A toy-like desk companion in the shape of a dinosaur needs a yellow crest down its back, which must survive a fall from 0.75 m and not hurt a hand. It sits on a 2 mm thick ABS rear shell whose flat back lies 9.5 mm behind the case joint and whose top is 28 mm above the middle, joined by a 2.5 mm radius on a ridge 4 mm wide; slots of 9.2 x 2 mm and 5.2 x 2 mm lie 17.5 mm above and 15.5 mm below the middle. Sound holes start 3.2 mm either side of the centre line, and a lanyard cord passes through a loop that ends at the joint, its hole centred 30.6 mm above the middle. There is room up to 28 mm behind the joint and 42 mm above the middle, and 30,000 are needed a year.

A stiff crest would take the whole blow when the body lands on its back, so this one is TPU of 95 Shore A, which bends aside. It is injection moulded in a plain two-plate mould, split along its length.

The blade is 2.2 mm thick, which keeps it clear of the sound holes, and its edges are rounded by 0.8 mm. Its five points reach 22.6 mm behind the joint and 34.6 mm above the middle. The front edge slopes back from the joint and leaves 4.5 mm behind the middle of the lanyard hole for the cord.

Two tabs, 1.8 mm thick and 9 and 5 mm wide, pass through the slots with 0.1 mm a side. They are moulded over 3 mm too long, and the spare length is melted into heads 1.2 mm high that overlap the tab by 1 mm all round. That holds the crest without screws or glue. The underside follows the shell's back and its rounded edge.

CAD program (CadQuery, mm):

```python
"""Crest."""

import math
import cadquery as cq

SIDE = 56
REAR = 9.5  # seam to rear face
DRAFT = 1.5  # of the textured skin
WALL = 2
CREST_T, CREST_ROUND = 2.2, 0.8
CREST_SPIKES = [(11.3, 36.9, 2.6), (14, 26, 0.8), (26.3, 24.7, 2.4)]
CREST_TAIL = [(14, 15, 1), (23, 8, 2.3), (13, 3, 1), (20.5, -2.5, 2), (12, -7.5, 1), (18, -12.5, 1.8)]
CREST_START = (0.4, 26.8)  # under the shell's skin
CREST_END = (11.2, -19)  # the tail's blunt end
SADDLE_R = 2.5
TABS = [(17.5, 9), (-15.5, 5)]  # above the middle, width
TAB_T = 1.8
STAKE_RIM, STAKE_H = 1, 1.2


def slope(degrees):
    return math.tan(math.radians(degrees))


def round_corners(body, corners):
    for x, y, radius in corners:
        body = body.edges(cq.selectors.NearestToPointSelector((x, y, 0))).fillet(radius)
    return body


def make_saddle():
    """The shell's back as the crest lies on it: X behind the seam, Y up."""
    corner = (REAR, SIDE / 2 - REAR * slope(DRAFT))
    saddle = (
        cq.Workplane("XY")
        .polyline([(0, CREST_END[1] - 1), (REAR, CREST_END[1] - 1), corner, (0, SIDE / 2)])
        .close()
        .extrude(CREST_T, both=True)
    )
    return round_corners(saddle, [(*corner, SADDLE_R)])


def make_crest(staked=True):
    """X behind the seam, Y up. It is soft, and bends aside at a knock. Its tabs are heat-staked inside the rear wall."""
    corners = CREST_SPIKES + CREST_TAIL
    crest = (
        cq.Workplane("XY")
        .polyline([(CREST_START[0], CREST_END[1]), CREST_END, *[c[:2] for c in reversed(corners)], CREST_START])
        .close()
        .extrude(CREST_T / 2, both=True)
    )
    crest = round_corners(crest, corners)
    crest = crest.faces("|Z").edges().fillet(CREST_ROUND)
    crest = crest.cut(make_saddle())
    for y, width in TABS:
        head = (STAKE_H, width + 2 * STAKE_RIM, TAB_T + 2 * STAKE_RIM)
        spare = 0 if staked else math.prod(head) / (width * TAB_T)
        length = WALL + spare
        crest = crest.union(
            cq.Workplane("XY", origin=(REAR - length, y, 0)).box(length, width, TAB_T, centered=(False, True, True))
        )
        if staked:
            crest = crest.union(
                cq.Workplane("XY", origin=(REAR - WALL - STAKE_H, y, 0)).box(*head, centered=(False, True, True))
            )
    return crest


result = make_crest()
```
